A lift cart's drive chain runs in a guard of two halves, parted just above the axle. We need the lower half's side plate on the side where the sprocket hubs stick out. It keeps fingers and leaves away from the chain.

Measured from the axle's centre, y forward, z up:

- The bent strip to which the plate is welded has its outer faces at y = -54 and z = -47. From (40, -47) it slopes up to (148, 46).
- The axle sprocket's hub is 52 mm in diameter, at (0, 0).
- The motor sprocket's hub is 45 mm, at (99, 116).
- The upper half's side plate starts at z = 41. Its opening for the motor hub runs from y = 71 to y = 127. Over the axle it has a tongue 56 mm wide, which comes down round the hub and closes the lower plate's opening there.
- The motor plate has a notch that ends at y = 124. Its underside is at z = 48.
- The gearbox stands beside the motor hub, 14.5 mm from this plate's outer face.
- The guard is fitted from below, with axle and chain in place.

It carries no load but its own. 200 a year.

Because the guard comes up from below round a fitted axle, the hole for the hub has to be open at the top. I make it a U-shaped slot 58 mm wide, which leaves 3 mm round the 52 mm hub. The plate's edge follows the strip's outer faces, so the weld runs along one visible corner.

The upper half must be open below the motor hub, since it drops over it from above. A tongue on this plate closes most of that opening. It is 50 mm wide, passes through the motor plate's notch with 2 mm to spare, and ends 3.5 mm under the hub. Toward the upper half there is a gap of 1 mm, but 5 mm at the tongue's front edge, because the notch ends before the opening does. Ahead of the tongue 8 mm stays open under the motor plate; the chain is 27 mm from there, too far for a finger in so narrow a gap. Beside the motor hub, above the tongue's corners, the opening is still up to 13 mm wide, with the chain 11 mm behind the plate's outer face. The gearbox leaves 14.5 mm in front of it, room enough for a finger, so here the guard as drawn misses its task. A 1.5 mm steel disc, 90 mm in diameter, must be welded to the motor hub's end, next to the gearbox. The hub stands 5 mm out of the plate, so the disc leaves a gap of 5 mm, too narrow for a finger to reach the chain. Its radius of 45 mm covers the openings, whose corners lie 38 mm from the hub's centre.

With no load to carry, 1.5 mm DC01 is enough. It is cut flat by laser, with no bends, then welded to the strip and powder-coated.

CAD program (OpenSCAD, mm):

```openscad
// Guard hub cheek.
//
// Drawn flat: x is the brief's y, y is its z, and the axle's centre is at (-820, 100). The thickness grows along +z, away from the chain.

$fn = 96;

AXLE_Y = 820;
AXLE_Z = 100;
PILLOW_H = 42.9;
BEAM_T = 5;
BEAM_Z = AXLE_Z + PILLOW_H;
SHELF_Z = BEAM_Z + BEAM_T;
MOTOR_PLATE_T = 8;
CHAIN_PITCH = 12.7;
CHAIN_LINKS = 40;
PINION_TEETH = 15;
WHEEL_TEETH = 17;
GEARBOX_FOOT = 60;
GEARBOX_Z = SHELF_Z + MOTOR_PLATE_T + GEARBOX_FOOT;
CHAIN_SPAN = CHAIN_PITCH * (CHAIN_LINKS - (PINION_TEETH + WHEEL_TEETH) / 2) / 2;
GEARBOX_Y = -AXLE_Y + sqrt(pow(CHAIN_SPAN, 2) - pow(GEARBOX_Z - AXLE_Z, 2));
NOTCH_Y = -696;
GUARD_T = 1.5;
GUARD_REAR = -AXLE_Y - 54;
GUARD_SPLIT = 140;
GUARD_GAP = 1;
HUB_SLOT = 58;
PINION_SLOT = 56;

rear = GUARD_REAR;
top = GUARD_SPLIT;
bottom = 53;
toe = -AXLE_Y + 40;
front = -672;
half = HUB_SLOT / 2;
back = GEARBOX_Y - PINION_SLOT / 2 + GUARD_GAP;
fore = NOTCH_Y - 2;
tip = GEARBOX_Z - PINION_SLOT / 2 + 2;

tongue = [[fore, top], [fore, tip, 3], [back, tip, 3], [back, top]];
slot = [
    [half - AXLE_Y, top],
    [half - AXLE_Y, AXLE_Z - half, half - 1],
    [-half - AXLE_Y, AXLE_Z - half, half - 1],
    [-half - AXLE_Y, top]
];

function xy(p) = [p[0], p[1]];
function unit(v) = v / norm(v);

// The arc of radius r that rounds corner p between its neighbours a and b.
function arc(a, p, b, r) =
    let (
        u = unit(a - p),
        v = unit(b - p),
        h = acos(u * v) / 2,
        c = p + unit(u + v) * r / sin(h),
        s = p + u * r / tan(h) - c,
        start = atan2(s[1], s[0]),
        sweep = sign(v[0] * u[1] - v[1] * u[0]) * (180 - 2 * h),
        n = ceil($fn * abs(sweep) / 360)
    )
    [for (i = [0 : n]) c + r * [cos(start + sweep * i / n), sin(start + sweep * i / n)]];

// A face through corners [u, v] or [u, v, radius].
module outline(points) {
    n = len(points);
    polygon([
        for (i = [0 : n - 1])
            let (p = points[i])
            each len(p) > 2
                ? arc(xy(points[(i + n - 1) % n]), xy(p), xy(points[(i + 1) % n]), p[2])
                : [p]
    ]);
}

module cheek() {
    linear_extrude(GUARD_T)
        outline(concat(
            [[rear, top], [rear, bottom, 3], [toe, bottom, 3], [front - 7, top]],
            tongue,
            slot
        ));
}

cheek();
```
